Each drive wheel of a robotic mower hangs on a short axle that a gear turns. Needed: 120,000 a year.

Datum: the gearbox's back face, z outward along the axle.
- Two ball bearings, 12 mm bore: z 3.5 to 11.5 and z 25 to 33. They locate the axle endways.
- Gear, 8 mm wide, at z 15.5 to 23.5. Its bore is 16 mm with two flats 12.5 mm apart; it is slid on from the inner end.
- Spacer of 16.2 mm bore between gear and inner bearing.
- Rubber shaft seal for 12 mm, at z 35 to 42.
- Wheel hub, plastic, z 46 to 70: 12.1 mm bore with two flats about 10 mm apart. A 2 mm washer and an M8 lock nut hold it.
- Torque 6 N m at peak, both ways.
- Knocks of 300 N across the axle, at z 69.
- Mud and water reach everything beyond the seal.

Rust under the seal's lip would cut it, so the axle is stainless. Grade 303 turns freely, which matters for a stepped part in this number.

The knock bends the axle most at the outer bearing: 300 N x 40 mm over 170 mm³ gives 70 MPa, well within this steel. So the bearings' own 12 mm is enough.

Between the bearings the axle grows to 16 mm for the gear, then to a 17 mm collar. The collar stops the gear on one side and the outer bearing on the other; the step at the inner end meets the other bearing. No clips are needed.

The two bearing seats are ground to 12.01 mm. Seal and wheel sit on 11.95 mm, so the bearing slides over it freely. The wheel's seat stays as turned. The seal's track, z 35 to 42, is plunge-ground to Ra 0.2 to 0.8 µm: turning would leave a fine spiral, which pumps water in under the lip when the wheel turns one way.

Torque passes through milled flats. Those under the gear bear 44 MPa at 6 N m. Those for the wheel lie 10 mm apart over the hub's full 24 mm, which spares the plastic.

The seal has to pass these flats on its way in. They end at z 46 in a square step 1 mm high, which would nick its lip. The hub stops against that step, so it stays; the flats are deburred, and the seal is slid on over a thin, smooth sleeve with a tapered nose. This fitting tool covers the axle from its outer end to z 44, past the step but clear of the seal's place, and is then drawn off.

The part in build123d (millimetres):

```python
"""Axle."""

import math
from build123d import *

def tan(degrees):
    return math.tan(math.radians(degrees))


def oblong(x0, x1, y0, y1, radius=0.0):
    return [(x0, y0, radius), (x1, y0, radius), (x1, y1, radius), (x0, y1, radius)]


GEAR_WIDE = 8
STAGE_Z = (6.5, 15.5)
CASE_ROOM = 25
JOURNAL_D, STUB_D = 12.01, 11.95  # ground for the bearings; plunge-ground for the seal and turned for the wheel
GEAR_SEAT_D = 16
GEAR_FLAT = 6.2
COLLAR_AXLE_D = 17
WHEEL_FLATS = 10
BEARING_6001 = (12, 28, 8, 17.1)
BEARING_Z = (3.5, CASE_ROOM)
WHEEL_SEAT_Z, AXLE_END_Z = (46, 70), 83


def outline(corners, grow=0.0, z=0.0):
    """A polygon of corners (x, y, radius), moved outward by grow."""
    spots = [Vector(c[0], c[1], z) for c in corners]
    hand = math.copysign(1, sum(a.cross(b).Z for a, b in zip(spots, spots[1:] + spots[:1])))
    runs = []
    for k, (spot, corner) in enumerate(zip(spots, corners)):
        come, go = (spot - spots[k - 1]).normalized(), (spots[(k + 1) % len(spots)] - spot).normalized()
        spot = spot + Vector(come.Y + go.Y, -come.X - go.X) * (hand * grow / (1 + come.dot(go)))
        turn = math.atan2(come.cross(go).Z, come.dot(go))
        if len(corner) < 3 or not corner[2]:
            runs.append([spot])
            continue
        radius = max(corner[2] + grow * math.copysign(1, turn * hand), 0.3)
        leg = radius * abs(math.tan(turn / 2))
        runs.append([spot - come * leg, spot + (go - come).normalized() * (math.hypot(radius, leg) - radius), spot + go * leg])
    edges = []
    for run, following in zip(runs, runs[1:] + runs[:1]):
        edges += [Edge.make_three_point_arc(*run)] if len(run) > 1 else []
        edges.append(Edge.make_line(run[-1], following[0]))
    return Wire(edges)


def block(corners, z0, z1, draft=0.0, grow=0.0, on=Plane.XY):
    """An outline drawn at z0 and raised or sunk to z1; it narrows on its way by draft."""
    if not draft:
        return on.location * Solid.extrude(Face(outline(corners, grow, z0)), (0, 0, z1 - z0))
    return on.location * Solid.make_loft([outline(corners, grow, z0), outline(corners, grow - abs(z1 - z0) * tan(draft), z1)], ruled=True)


def cut(*tools):
    """Takes solids out of the part that is being built."""
    add(list(tools), mode=Mode.SUBTRACT)


def axle_profile():
    """(diameter, z) along the axle, from its inner end."""
    seat, collar = BEARING_Z[0] + BEARING_6001[2] + 0.1, STAGE_Z[1] + GEAR_WIDE
    stub = BEARING_Z[1] + BEARING_6001[2] + 0.5
    steps = [(JOURNAL_D - 1, BEARING_Z[0]), (JOURNAL_D, BEARING_Z[0] + 0.5), (JOURNAL_D, seat), (GEAR_SEAT_D - 0.6, seat), (GEAR_SEAT_D, seat + 0.3), (GEAR_SEAT_D, collar), (COLLAR_AXLE_D, collar), (COLLAR_AXLE_D, CASE_ROOM - 0.1)]
    return steps + [(JOURNAL_D, CASE_ROOM - 0.1), (JOURNAL_D, stub), (STUB_D, stub + 0.3), (STUB_D, WHEEL_SEAT_Z[1] - 0.5), (STUB_D - 1, WHEEL_SEAT_Z[1]), (8, WHEEL_SEAT_Z[1]), (8, AXLE_END_Z - 1), (6, AXLE_END_Z)]


profile = axle_profile()
with BuildPart() as axle:
    with BuildSketch(Plane.XZ):
        Polygon((0, profile[0][1]), *[(d / 2, z) for d, z in profile], (0, AXLE_END_Z), align=None)
    revolve(axis=Axis.Z)
    cut(*[block(oblong(side * GEAR_FLAT, side * 10, -10, 10), 5, STAGE_Z[1] + GEAR_WIDE) for side in (-1, 1)])
    cut(*[block(oblong(*sorted((side * WHEEL_FLATS / 2, side * 10)), -10, 10), *WHEEL_SEAT_Z) for side in (-1, 1)])  # deburred; a fitting sleeve covers them while the seal goes on

result = axle.part
```
